One shaft carries a robot's forearm in its lower arm, and a levelling lever beyond. Levels run along its axis from the arm's middle plane.

- Forearm (aluminium): 80 mm bore from level 66 to 187, its mouth there chamfered 0.8 mm, then a 115 mm recess with eight M8 threads on 97 mm. The shaft is fast in it.
- Lower arm: two 70 mm tapered rollers with outer faces at 50 and −90, and an M70 × 2 locknut outside the second.
- Between 50 and 66: a hardened sleeve, 70 mm inside, its bore chamfered 4.5 mm toward the forearm.
- Lever: two 50 mm tapered rollers from −136 to −188, then an M50 × 1.5 locknut.
- Two seals run on 60 mm, between −116 and −134.
- A cover over the forearm's end rests at 206.5, on one central M8 screw.
- Load: ±4.3 kN·m of bending at level 66, reversing at every swing.
- Quantity: 300 a year.

Reversed bending decides this shaft. At level 66 it steps from 80 to 70 mm, where 4.3 kN·m gives 128 MPa. I put a 4 mm root there, which the sleeve's chamfer bridges. With a notch factor of about 1.8 the root sees some 230 MPa. I use 42CrMo4, induction-hardened through the root and then ground with it. The steps between 70, 60 and 50 mm and the one under the flange carry less. The first two have 1 mm roots. Under the flange that would be too much: the root would ride on the edge of the bore's 0.8 mm chamfer and hold the flange 0.06 mm off its seat. There it is 0.6 mm, which clears the chamfer.

The diameters fall from the forearm outward: 80, 70, 60 and 50 mm. The shaft can then be pushed through from the forearm's side, and the outer bearing and the nut of each pair go on from the far end.

An 11 mm flange of 114 mm holds it in the forearm by eight M8 screws. A 40 mm stub on the flange brings the cover's M8 thread out to level 206.5. The whole shaft is about 409 mm long, turned and threaded on a centre before hardening.

CAD program (build123d, mm):

```python
"""Elbow shaft."""

from math import cos, hypot, radians, sin
from typing import NamedTuple
from build123d import *

PITCH = {3: 0.5, 4: 0.7, 5: 0.8, 6: 1, 8: 1.25, 10: 1.5, 12: 1.75, 16: 2, 20: 2.5}
CLEAR = {3: 3.4, 4: 4.5, 5: 5.5, 6: 6.6, 8: 9, 10: 11, 12: 13.5, 16: 17.5, 20: 22}
SUNK_HEAD = 2.24  # ISO 10642, in diameters
DRILL_POINT, PILOT_POINT = 0.18, 0.3  # heights of a 140 and a 118 degree point, in diameters; the second goes before a blind reamer
LEAD_IN = 0.8
GRIP = 0.01
LIGHT_TIGHT = 0.05  # comes off a seat in aluminium that a bearing ring is pressed into, which must still grip when warm (R7)
SKIN = 2  # of a cast face over its spot faces
CENTRE = [(0, 0)]


class Holes(NamedTuple):
    """Equal holes at spots of a plane, from level start to level end along its normal.

    drill, sink (countersunk), ream and thread go through; tap, dowel and passage are blind;
    pocket is a flat-bottomed recess, and seat one that fits, with a lead-in."""

    kind: str
    d: float
    spots: list
    start: float
    end: float
    plane: Plane = Plane.XY

    @property
    def depth(self):
        return abs(self.end - self.start)

    @property
    def out(self):
        return self.plane.z_dir * (1 if self.start > self.end else -1)

    def points(self, level=None):
        return [self.plane.from_local_coords((x, y, self.start if level is None else level)) for x, y in self.spots]

    def places(self, level=None):
        """Where a screw sits in each hole."""
        return [Plane(p, x_dir=self.plane.x_dir, z_dir=self.out).location for p in self.points(level)]


class Round(NamedTuple):
    """A turned shape along z from start: steps of (diameter, level where it ends[, chamfer there]) outside and inside."""

    start: float
    outer: list
    bore: list = []
    edge: float = LEAD_IN

    @property
    def end(self):
        return self.outer[-1][1]


def polar(r, angle):
    return r * cos(radians(angle)), r * sin(radians(angle))


def spokes(d, angles):
    return [polar(d / 2, a) for a in angles]


def ring(d, count, first=0):
    return spokes(d, [first + 360 * k / count for k in range(count)])


def shifted(spots, by):
    return [(x + by[0], y + by[1]) for x, y in spots]


def outline(corners):
    """A sketch through corners (x, y[, radius])."""
    with BuildSketch() as sketch:
        Polygon(*[c[:2] for c in corners], align=None)
        for x, y, *radius in corners:
            if radius:
                fillet(sketch.vertices().sort_by_distance((x, y, 0))[0], radius[0])
    return sketch.sketch


def revolved(corners):
    """A body about z from corners (r, z[, radius])."""
    with BuildPart() as part:
        revolve(Plane.XZ * outline(corners), Axis.Z)
    return part.part


def contour(shape, inside=False):
    """The (r, z) line of a turned shape's outside or bore, with its edges broken."""
    steps, sign = (shape.bore, -1) if inside else (shape.outer, 1)
    line, z0, edges = [], shape.start, [shape.edge] + [own[0] if own else shape.edge for _, _, *own in steps]
    for k, (d, z1, *_) in enumerate(steps):
        ends = []
        for other, edge in ((k - 1, edges[k]), (k + 1, edges[k + 1])):
            rise = sign * (d - steps[other][0]) / 2 if 0 <= other < len(steps) else edge * 2
            ends.append(min(edge, rise) if d and rise > 0.2 else 0)
        line += [(d / 2 - sign * ends[0], z0)] * bool(ends[0]) + [(d / 2, z0 + ends[0]),
                                                                  (d / 2, z1 - ends[1])] + [(d / 2 - sign * ends[1], z1)] * bool(ends[1])
        z0 = z1
    return [p for k, p in enumerate(line) if not k or hypot(p[0] - line[k - 1][0], p[1] - line[k - 1][1]) > 1e-6]


def turn(shape):
    """Revolves a turned shape in the part that is being built."""
    inner = contour(shape, True) or [(0, shape.start), (0, shape.end)]
    revolve(Plane.XZ * outline(contour(shape) + inner[::-1]), Axis.Z)


def drilled_depth(holes):
    """How deep the drill's full diameter goes under a blind thread or dowel hole."""
    return holes.depth + (3 * PITCH[holes.d] if holes.kind == "tap" else 2)


def drill_size(holes):
    if holes.kind in ("tap", "thread"):
        return round(holes.d - PITCH[holes.d] + 0.01, 1)
    return {"ream": holes.d - 0.3, "dowel": holes.d - 0.3, "sink": CLEAR.get(holes.d)}.get(holes.kind, holes.d)


def cut(*patterns):
    """Cuts patterns of holes in the part that is being built."""
    for holes in patterns:
        r, core = holes.d / 2, drill_size(holes) / 2
        if holes.kind == "sink":
            wall = [(SUNK_HEAD * r, 0), (core, core - SUNK_HEAD * r), (core, -holes.depth)]
        elif holes.kind in ("seat", "ream", "dowel"):
            wall = [(r + LEAD_IN, 0), (r, -LEAD_IN), (r, -holes.depth)]
        else:
            wall = [(r, 0), (r, -holes.depth)]
        floor = [(0, -holes.depth)]
        if holes.kind in ("tap", "dowel"):
            point = 2 * core * (DRILL_POINT if holes.kind == "tap" else PILOT_POINT)
            floor = [(core, -holes.depth), (core, -drilled_depth(holes)), (0, -drilled_depth(holes) - point)]
        if holes.kind == "passage":
            floor = [(0, -holes.depth - holes.d * DRILL_POINT)]
        tool = revolved([(0, 0), *wall, *floor])
        with Locations(*holes.places()):
            add(tool, mode=Mode.SUBTRACT)


def rims(part, level, plane=Plane.XY):
    """The edges of a part that lie at a level."""
    return part.edges().filter_by(lambda e: all(abs(plane.to_local_coords(e @ k).Z - level) < 0.01 for k in (0, 0.4, 1)))


def circles(edges, *radii):
    """Those edges that are arcs of about these radii."""
    return edges.filter_by(GeomType.CIRCLE).filter_by(lambda e: any(abs(e.radius - r) < 2 for r in radii))


ELBOW_BEARING = (70, 110, 25, 19)  # 32014: bore, outside, width, width of the cup
PIVOT_BEARING = (50, 80, 20, 15.5)  # 32010
PIVOT_SEAL = (60, 85, 8)
ELBOW_NUT = (70, 92, 14.5)
PIVOT_NUT = (50, 68, 12.9)
CONE_DEPTH = 10  # of a cone's back under its housing's face
CAP_SPOTS = ring(93, 4, 45)
PIN_ROOT = 1
SCREWED_END = 14  # thread that stands out of a pair of bearings
PIVOT_WAIST = 72  # bore of the shoulder between the two cups


class Pivot(NamedTuple):
    """Holes for two tapered rollers, back to back: each cup is pressed in from its own side against a shoulder, and the cones slide on the pin."""

    outer: Holes
    waist: Holes
    seal: Holes
    inner: Holes
    threads: Holes

    @property
    def collar(self):
        """Where the pin's collar meets the inner cone."""
        return self.seal.start - self.seal.out.Z * CONE_DEPTH

    @property
    def span(self):
        """Over the two cones' backs."""
        return abs(self.seal.start - self.outer.start) - 2 * CONE_DEPTH

    def journal(self, level):
        """Steps of a pin from its collar on: the bearings' seat and the locknut's thread, M50 x 1.5."""
        end = level + self.span
        return [(PIVOT_BEARING[0] - GRIP, end - 4), (PIVOT_NUT[0] - 2.4, end - 1), (PIVOT_NUT[0], end + SCREWED_END)]


def pivot_holes(spots, cap_face, seal_face, tight):
    way, seat = 1 if seal_face > cap_face else -1, PIVOT_BEARING[1] - tight
    deep, seal_floor = way * (CONE_DEPTH + PIVOT_BEARING[2]), seal_face - way * PIVOT_SEAL[2]
    return Pivot(Holes("seat", seat, spots, cap_face, cap_face + deep), Holes("pocket", PIVOT_WAIST, spots, cap_face + deep, seal_face - deep),
                 Holes("seat", PIVOT_SEAL[1], spots, seal_face, seal_floor), Holes("seat", seat, spots, seal_floor, seal_face - deep),
                 Holes("tap", 5, shifted(CAP_SPOTS, spots[0]), cap_face, cap_face + way * 12))


ARM_NEAR = 62
ELBOW_CONES = (ARM_NEAR - 12, -90)  # outer faces of the two bearings
PUSH_MIDDLE = 150
FORE_WIDTH = 90
FORE_NEAR = PUSH_MIDDLE + FORE_WIDTH / 2
FORE_BOSS_FACE = ARM_NEAR + 4
SHAFT_FLANGE, SHAFT_SPOTS = (114, 11), ring(97, 8, 22.5)
SHAFT_RECESS = Holes("pocket", SHAFT_FLANGE[0] + 1, CENTRE, FORE_NEAR, FORE_NEAR - 8)
SHAFT_SEAT = Holes("seat", 80, CENTRE, SHAFT_RECESS.end, FORE_BOSS_FACE)
BELL_FACE = -128
BELL_HUB = 70
BELL_PIVOT = pivot_holes(CENTRE, BELL_FACE - BELL_HUB, BELL_FACE + SKIN, LIGHT_TIGHT)
SHAFT_FACE, BELL_NUT_Z = SHAFT_RECESS.end + SHAFT_FLANGE[1], BELL_PIVOT.collar - BELL_PIVOT.span
ELBOW_SHAFT = Round(BELL_NUT_Z - SCREWED_END,
                    [(PIVOT_NUT[0], BELL_NUT_Z + 1), (PIVOT_NUT[0] - 2.4, BELL_NUT_Z + 4),  # M50 x 1.5
                     (PIVOT_BEARING[0] - GRIP, BELL_PIVOT.collar), (PIVOT_SEAL[0], ELBOW_CONES[1] - 17),
                     (ELBOW_NUT[0], ELBOW_CONES[1] + 1), (ELBOW_NUT[0] - 3, ELBOW_CONES[1] + 5),  # M70 x 2
                     (ELBOW_BEARING[0] - GRIP, FORE_BOSS_FACE), (SHAFT_SEAT.d - 0.02, SHAFT_RECESS.end),
                     (SHAFT_FLANGE[0], SHAFT_FACE), (40, SHAFT_FACE + 8.5)])
SHAFT_ROOT = 4
FLANGE_ROOT = 0.6  # less than the lead-in of the forearm's bore, so that the flange sits flat
SHAFT_ROOTS = [(ELBOW_SHAFT.outer[k][0] / 2, ELBOW_SHAFT.outer[k][1], -r) for k, r in ((2, PIN_ROOT), (3, PIN_ROOT), (6, SHAFT_ROOT), (7, FLANGE_ROOT))]
SHAFT_SCREWS = Holes("drill", CLEAR[8], SHAFT_SPOTS, SHAFT_FACE, SHAFT_RECESS.end)
SHAFT_COVER_THREAD = Holes("tap", 8, CENTRE, ELBOW_SHAFT.end, ELBOW_SHAFT.end - 16)


def round_roots(part, roots):
    for r, level, radius in roots:
        fillet(circles(rims(part, level), r), abs(radius))


with BuildPart() as part:
    turn(ELBOW_SHAFT)
    round_roots(part, SHAFT_ROOTS)
    cut(SHAFT_SCREWS, SHAFT_COVER_THREAD)

result = part.part
```
